For 100,000 mini quadcopters a year we need something to hold the battery down in its tray, through knocks and despite small differences in cell thickness, without denting the soft foil pouch. The cell is 20 mm wide with rounded edges, and its flat top lies 4.2 mm below the underside of the body's floor; measured from the aircraft's centre with the front toward −y, the cell begins at y = −18.75 mm, and air windows in the floor, which should stay open, begin at x = ±4.4 mm and, toward the rear, at y = 1.7 mm.

A pouch cell must be pressed gently over an area, not at a point, so the answer is a block of soft foam, die cut from sheet.

It is 6 mm thick. In the 4.2 mm gap it is squeezed by 1.8 mm, or 30%, so it still presses if a cell is a few tenths thinner and gives way if one is thicker.

The 8.8 mm width fills the solid strip between the side windows. The 18 mm length stays in front of the rear window and on the cell. Adhesive on the upper face keeps the pad with the aircraft when the battery is changed.

The part in CadQuery (millimetres):

```python
"""Cell pad. Adhesive on its upper face and drawn unsqueezed; it holds the cell down in its cradle.
Drawn about its own centre, which sits at x = 0, y = -7.3 from the aircraft's centre; z = 0 is the face toward the cell"""

import cadquery as cq

CELL_PAD = (8.8, 18, 6)
FOAM_CORNER = 1


def foam(width, length, thickness):
    return (
        cq.Workplane("XY")
        .rect(width, length)
        .extrude(thickness)
        .edges("|Z")
        .fillet(FOAM_CORNER)
    )


result = foam(*CELL_PAD)
```
